- Foot of a small press frame and lid of its 230 x 145 cabinet. Datum: press axis, underside; x right, y rearward.
- Two 20 mm columns, ends tapped M8, stand on top at x ±68. Each pulls up 6.6 kN.
- A gear case hangs below, pulling down 13.2 kN: M6 screws at x -32, 32, 73, y ±41; 5 mm dowels at (-47, -24), (65, -24).
- On the axis: a turning 28 mm nut; screw heads circling 46.5 across, reaching 3 above the underside; on top, a collar with 35 spigot and four M6 screws on a 57 circle, on the x and y lines.
- Bearing 26 x 5 at (53.6, 19.5).
- Passing through: 8 mm rod at (-45, 25); 10 mm cable bushes at (94, 17), (-61, -30).
- Screws: M5 to posts (±106, ±63.5) and (-56, -46); M3 from above (±102, ±50); M4 from below (-73.4, 41.2), (-61.4, 41.2).
- Electrolyte drips. 300 yearly.

This plate turns the case's downward pull into the columns' upward pull, so bending sets its thickness. With the inner case screws at x ±32 and the columns at ±68, the moment is 6.6 kN × 36 mm = 240 N m. At 15 thick, the middle section keeps about 3,300 mm³ after the 35 bore, two of the collar's M6 holes and the 49 recess for the screw heads: 72 MPa, easy for C45.

It is milled on both faces from flat bar. The columns stand in recesses 2 deep, which fix their spacing. Their screws come from below in 8.5 deep counterbores, leaving 4.5 of steel under each head: 6,620 / (π × 13 × 4.5) = 36 MPa in shear. The bearing's pocket is 5.5 deep, so the 5 mm ring can float endways. Dowel holes are 5.03, a sliding fit, so the case can be taken off. Chrome plating resists electrolyte; fits and threads are masked.

CAD program (OpenSCAD, mm):

```openscad
// Base plate.

$fn = 96;

TAP_DEPTH_3 = 6.5;  // of blind threads
TAP_DEPTH_4 = 8;
TAP_DEPTH_6 = 9;
CLEARANCE_5 = 5.5;
CLEARANCE_8 = 9;
COUNTERBORE_5 = [10, 5.5];  // diameter, depth
COUNTERBORE_8 = [14, 8.5];
EDGE = 0.5;
SLIP = 0.03;  // play of a dowel in its hole
WIDTH = 230;
DEPTH = 145;
SHEET = 2;
POST = 14;
POST_X = WIDTH / 2 - SHEET - POST / 2;
POST_Y = DEPTH / 2 - SHEET - POST / 2;
CORNERS = [for (sy = [-1, 1], sx = [-1, 1]) [sx * POST_X, sy * POST_Y]];
BASE_T = 15;
COLUMN_D = 20;
COLUMN_X = 68;
COLUMN_RECESS = 2;
COLUMNS = [[-COLUMN_X, 0], [COLUMN_X, 0]];
COLLAR_PCD = 57;
COLLAR_SPIGOT_D = 35;
CELL_CABLE_AT = [94, 17];
DOOR_WIRE_AT = [-61, -30];
CABLE_WAYS = [CELL_CABLE_AT, DOOR_WIRE_AT];
LINER_D = 10;
LINER_PLAY = 0.2;
LINER_SEAT_D = LINER_D + LINER_PLAY;
LINER_SINK = [12.5, 2];
GUIDE_X = 45;
GUIDE_Y = 25;
MODULE = 1.5;
WHEEL_TEETH = 58;
PINION_TEETH = 18;
HEAD_ROOM = [49, 4.5];  // in the base plate, over the wheel's screws
CASE_SCREWS = [for (x = [-32, 32, 73], y = [-41, 41]) [x, y]];
CASE_DOWELS = [[-47, -24], [65, -24]];
DOWEL_D = 5;
DOWEL_SEAT = 7;
GEAR_CENTRES = MODULE * (WHEEL_TEETH + PINION_TEETH) / 2;
MOTOR_ANGLE = 20;  // the pinion's upper bearing lies behind the column screw
MOTOR_X = GEAR_CENTRES * cos(MOTOR_ANGLE);
MOTOR_Y = GEAR_CENTRES * sin(MOTOR_ANGLE);
BALL_D = 26;
BALL_H = 5;
BALL_SHOULDER_D = 24;
BALL_FLOAT = 0.5;
BALL_RELIEF_H = 7;
SWITCH_T = 6.4;
ROLLER_REACH = 14.4;
ROD_X = -GUIDE_X;
ROD_Y = GUIDE_Y;
ROD_D = 8;
ROD_HOLE = ROD_D + 1;
DOG_D = 16;
SWITCH_X = ROD_X - DOG_D / 2 - ROLLER_REACH;
BRACKET_HOLES = [[-6, 13], [6, 13]];
BRACKET_Y = ROD_Y + SWITCH_T / 2;
BRACKET_SCREWS = [for (p = BRACKET_HOLES) [SWITCH_X, BRACKET_Y] + p];
PILLAR_X = -56;
PILLAR_Y = -46;
PANE_T = 5;
INNER_X = WIDTH / 2 - PANE_T;
STRIP_SCREW_Y = 50;
STRIP_SCREW_IN = 8;
STRIP_SCREWS = [for (sy = [-1, 1], sx = [-1, 1]) [sx * (INNER_X - STRIP_SCREW_IN), sy * STRIP_SCREW_Y]];
eps = 0.01;

// Four places on a bolt circle.
function ring_of(pcd, start = 0) =
    [for (k = [0:3]) pcd / 2 * [cos(start + 90 * k), sin(start + 90 * k)]];

module at(places) {
    for (p = places) translate(p) children();
}

module through(d) {
    translate([0, 0, -eps]) cylinder(d = d, h = BASE_T + 2 * eps);
}

module from_below(d, depth) {
    translate([0, 0, -eps]) cylinder(d = d, h = depth + eps);
}

module from_above(d, depth) {
    translate([0, 0, BASE_T - depth]) cylinder(d = d, h = depth + eps);
}

module blank() {
    hull() {
        translate([-WIDTH / 2 + EDGE, -DEPTH / 2 + EDGE, 0])
            cube([WIDTH - 2 * EDGE, DEPTH - 2 * EDGE, BASE_T]);
        translate([-WIDTH / 2, -DEPTH / 2, EDGE])
            cube([WIDTH, DEPTH, BASE_T - 2 * EDGE]);
    }
}

difference() {
    blank();

    // collar seat, chamfered at the top
    through(COLLAR_SPIGOT_D);
    translate([0, 0, BASE_T - EDGE])
        cylinder(r1 = COLLAR_SPIGOT_D / 2, r2 = COLLAR_SPIGOT_D / 2 + EDGE + eps, h = EDGE + eps);

    at(CABLE_WAYS) {
        through(LINER_SEAT_D);
        from_above(LINER_SINK[0], LINER_SINK[1]);
    }
    from_below(HEAD_ROOM[0], HEAD_ROOM[1]);
    at([[MOTOR_X, MOTOR_Y]]) {
        from_below(BALL_D, BALL_H + BALL_FLOAT);  // the pinion's upper bearing
        from_below(BALL_SHOULDER_D, BALL_RELIEF_H);
    }
    at(COLUMNS) {
        from_above(COLUMN_D, COLUMN_RECESS);
        through(CLEARANCE_8);
        from_below(COUNTERBORE_8[0], COUNTERBORE_8[1]);
    }
    at(CORNERS) {
        through(CLEARANCE_5);
        from_above(COUNTERBORE_5[0], COUNTERBORE_5[1]);
    }
    at(ring_of(COLLAR_PCD)) through(6);
    at([[ROD_X, ROD_Y]]) through(ROD_HOLE);
    at([[PILLAR_X, PILLAR_Y]]) through(CLEARANCE_5);
    at(STRIP_SCREWS) from_above(3, TAP_DEPTH_3);
    at(CASE_SCREWS) from_below(6, TAP_DEPTH_6);
    at(CASE_DOWELS) from_below(DOWEL_D + SLIP, DOWEL_SEAT);
    at(BRACKET_SCREWS) from_below(4, TAP_DEPTH_4);
}
```
